A toy's battery box needs a door on its left side that children open without a tool. Sizes are from the middle of the box's underside: x along the box, y negative to the left, z up.

- The opening is 62.2 mm wide (x ±31.1) up to z 10.2. Above that it is 50.6 mm wide at its top, z 48.2, centred on x 2.3, and 0.4 mm wider on each side at z 10.2. Its top corners have 3 mm radii, its inner corners 2 mm.
- The box's outer face is at y -15.9 up to z 10.2. From there its wall, 1.2 mm thick, leans in by 0.6°, which makes 0.4 mm at z 48.2. Behind the wall there is free room to y -12.7 above the opening. Beside the opening there is room to y -13.3, but only up to z 12.7, where ribs begin.
- The box's floor is 1.3 mm thick and ends at y -7.3; the door closes the underside from there.
- Three AA cells (23 g each, up to 14.5 mm across) lie along x at y -7.4 and z 8.5, 23.2 and 37.9. They come out through the opening.
- It must stay shut when the toy is handled. Volume: 100,000 a year.

A child's thumb has to open the door, yet three loose cells push on it from inside. So it slides: four hooks rise 2.2 mm behind the box's wall and take the push, and two small noses hold it up. Two hooks stand at the ends of the low band and two wider ones at the top edge.

The noses reach 0.8 mm over the floor's edge with sloped faces, so that they click in on the way up and let go when the thumb pushes down.

It is moulded in ABS, which is tough enough for the noses to snap many times. The wall is 1.2 mm and wraps round the bottom cell with an 8.5 mm outer radius, which closes the underside too. There is 0.2 mm of play round the opening.

Sixteen grooves, 0.3 mm deep, give the thumb grip and leave 0.9 mm of wall. A square panel, 12 mm wide, is sunk equally deep.

CAD program (CadQuery, mm):

```python
"""Left cover. Slides up with four hooks behind the box's wall, until two noses click over the box's floor. A thumb slides it down again."""

from math import radians, tan
import cadquery as cq

PLAY = 0.2  # between neighbouring pieces
DRAFT = 0.6
LEAD_IN = 0.3
BOX_L = 63.8
BOX_W = 31.8
BOX_H = 57
BOX_WALL = 1.2
BLOCK_X = 31.1
CELL_X = 2.3
CELL_Y = 7.4
CELL_Z = 8.5
COVER_W, COVER_TOP, COVER_R = 50.6, 48.2, 3
BAND_H, BAND_R = 10.2, 2
HOOK_T, HOOK_RISE, BAND_HOOK_W, TOP_HOOK_W, DETENT = 1.1, 2.2, 2.4, 6, 0.8
RIDGE_X, RIDGE_Z, RIDGE_PITCH, RIDGE_W, RIDGE_DEEP = 14.3, 42.4, 3, 1.3, 0.3
RIDGE_LENGTHS = (13, 13, 13, 13, 13, 9, 6, 3)
PANEL, PANEL_Z = 12, 28


def taper(height):
    return height * tan(radians(DRAFT))


FLOOR_T = BOX_WALL + PLAY / 2


def belly(inset, length):
    """The box's section, with the lower corners that wrap round the bottom cells, drawn out along x."""
    return (
        cq.Workplane("YZ")
        .center(0, inset + BOX_H)
        .rect(BOX_W - 2 * inset, 2 * BOX_H)
        .extrude(length / 2, both=True)
        .edges("|X and <Z")
        .fillet(CELL_Z - inset)
    )


def cover_window(play):
    """A cover's outline in x and z: the band along the bottom blends into the upright part."""
    half, band_x, band_z = COVER_W / 2 - play, BLOCK_X - play, BAND_H - play
    foot, top = half + taper(COVER_TOP - BAND_H), COVER_TOP - play
    upright = [(CELL_X + foot, band_z), (CELL_X + half, top), (CELL_X - half, top), (CELL_X - foot, band_z)]
    return (
        cq.Workplane("XZ")
        .polyline([(-band_x, band_z), (-band_x, 0), (band_x, 0), (band_x, band_z), *upright])
        .close()
        .extrude(BOX_W)
        .edges("|Y and >Z")
        .fillet(COVER_R - play)
        .edges("|Y")
        .filter(lambda e: abs(e.Center().z - band_z) < 0.01 and abs(e.Center().x) < band_x - 1)
        .fillet(BAND_R + play)
    )


BAND_HOOK_X = BOX_L / 2 - BOX_WALL - PLAY - BAND_HOOK_W / 2


def cover_hooks():
    """Where the left cover's hooks stand: x, their outer face's y, the edge that they rise behind, and their width."""
    inner = BOX_W / 2 - BOX_WALL - PLAY / 2
    band = [(end * BAND_HOOK_X, -inner, BAND_H, BAND_HOOK_W) for end in (-1, 1)]
    return band + [(CELL_X + end * RIDGE_X, taper(COVER_TOP - BAND_H) - inner, COVER_TOP, TOP_HOOK_W) for end in (-1, 1)]


lip = -CELL_Y - PLAY / 2
crest, crest_z = lip + PLAY + DETENT, FLOOR_T + DETENT

hollow = belly(BOX_WALL, BOX_L)
for x, y, z, width in cover_hooks():
    hollow = hollow.cut(cq.Workplane("XY").box(width, BOX_WALL, 2 * HOOK_RISE).translate((x, y - BOX_WALL / 2, z)))

part = cover_window(PLAY).translate((0, lip, 0)).cut(hollow)

nose = [(lip, BOX_WALL - PLAY / 2), (crest, crest_z), (crest, crest_z + PLAY), (lip, crest_z + 1)]
for x in (-BAND_HOOK_X, BAND_HOOK_X):
    part = part.union(
        cq.Workplane("YZ", origin=(x, 0, 0))
        .polyline([(-BOX_W / 2, BOX_WALL - PLAY / 2), *nose, (-BOX_W / 2, crest_z + 1 + PLAY)])
        .close()
        .extrude(BAND_HOOK_W / 2, both=True)
    )
part = part.intersect(belly(0, BOX_L))

for x, y, z, width in cover_hooks():
    root, back, neck, tip = (BOX_WALL - BOX_W) / 2, y + HOOK_T, z - PLAY, z + HOOK_RISE
    blade = [(back, tip), (y + LEAD_IN, tip), (y, tip - 2 * LEAD_IN), (y, neck)]
    part = part.union(
        cq.Workplane("YZ", origin=(x, 0, 0))
        .polyline([(root, neck - 2 * HOOK_T), (back, neck - 2 * HOOK_T), *blade, (root, neck)])
        .close()
        .extrude(width / 2, both=True)
    )

for k, length in enumerate(RIDGE_LENGTHS):
    part = part.cut(
        cq.Workplane("XZ", origin=(0, -BOX_W / 2, 0))
        .pushPoints([(CELL_X + end * RIDGE_X, RIDGE_Z - k * RIDGE_PITCH) for end in (-1, 1)])
        .slot2D(length, RIDGE_W)
        .extrude(-RIDGE_DEEP)
    )
part = part.cut(
    cq.Workplane("XZ", origin=(0, -BOX_W / 2, 0))
    .center(CELL_X, PANEL_Z)
    .rect(PANEL, PANEL)
    .extrude(-RIDGE_DEEP)
)

result = part
```
